Spent gas leaves a reactor chamber downward and has to turn into a level pipe close under the floor. Sizes count from the point where the vertical and the level axis cross.
- Inlet from above: a KF40 flange, 15 mm long, on a tube end of 40 mm outside and 36 mm bore; its face lies 36 mm above the datum
- Outlet at 90°: the end fold of a steel bellows, 47 mm outside and 36 mm inside, in a plane 24 mm from the datum
- Underside of the machine: 28 mm below the datum
- Vacuum inside, air outside; the bellows pulls with π/4 × 41.5² × 0.1 = 135 N
- Hydrogen, ammonia and chlorine; leak tight for good
- 80 a year

Height decides the form. The flange's tube ends 36 − 15 = 21 mm above the outlet's axis. A 40 mm tube bent to that radius would have 1 mm left on the inside of its bend. Two bores that cross in a milled block turn the gas in the room there is.

The block is a 48 mm cube of 316L, which welds to flange and bellows and suits the gases. It ends 4 mm above the machine's underside.

- Inlet: a socket of 40 mm, 3 mm deep, locates the flange for welding. Below it the bore goes on at the flange's own 36 mm.
- Floor: 4 mm thick. Air pressure bends it with about 0.75 × 0.1 × (18/4)² = 1.5 MPa.
- Outlet: 35 mm, so 0.5 mm of flat face shows inside the bellows' 36 mm. The fold's inner edge is laser welded there.

The part in CadQuery (millimetres):

```python
"""Exhaust elbow. Heights count from the machine's underside: the two axes cross at z = 28."""

import cadquery as cq

EDGE_R = 3
KF40 = (55, 41.2, 40, 36)
PIPE_Z = 28
PIPE_BLOCK = 48
PIPE_FLOOR = 4
BRANCH_D = 35
SOCKET_DEPTH = 3

half = PIPE_BLOCK / 2
elbow = (
    cq.Workplane("XY", origin=(0, 0, PIPE_Z))
    .box(PIPE_BLOCK, PIPE_BLOCK, PIPE_BLOCK)
    .edges("|Z")
    .fillet(EDGE_R)
)

# A passage that begins with the socket in which a pipe or flange is welded.
elbow = (
    elbow.faces(">Z")
    .workplane(origin=(0, 0, PIPE_Z + half))
    .cboreHole(KF40[3], KF40[2], SOCKET_DEPTH, depth=PIPE_BLOCK - PIPE_FLOOR)
)

elbow = (
    elbow.faces(">X")
    .workplane(origin=(half, 0, PIPE_Z))
    .hole(BRANCH_D, half)
)

result = elbow
```
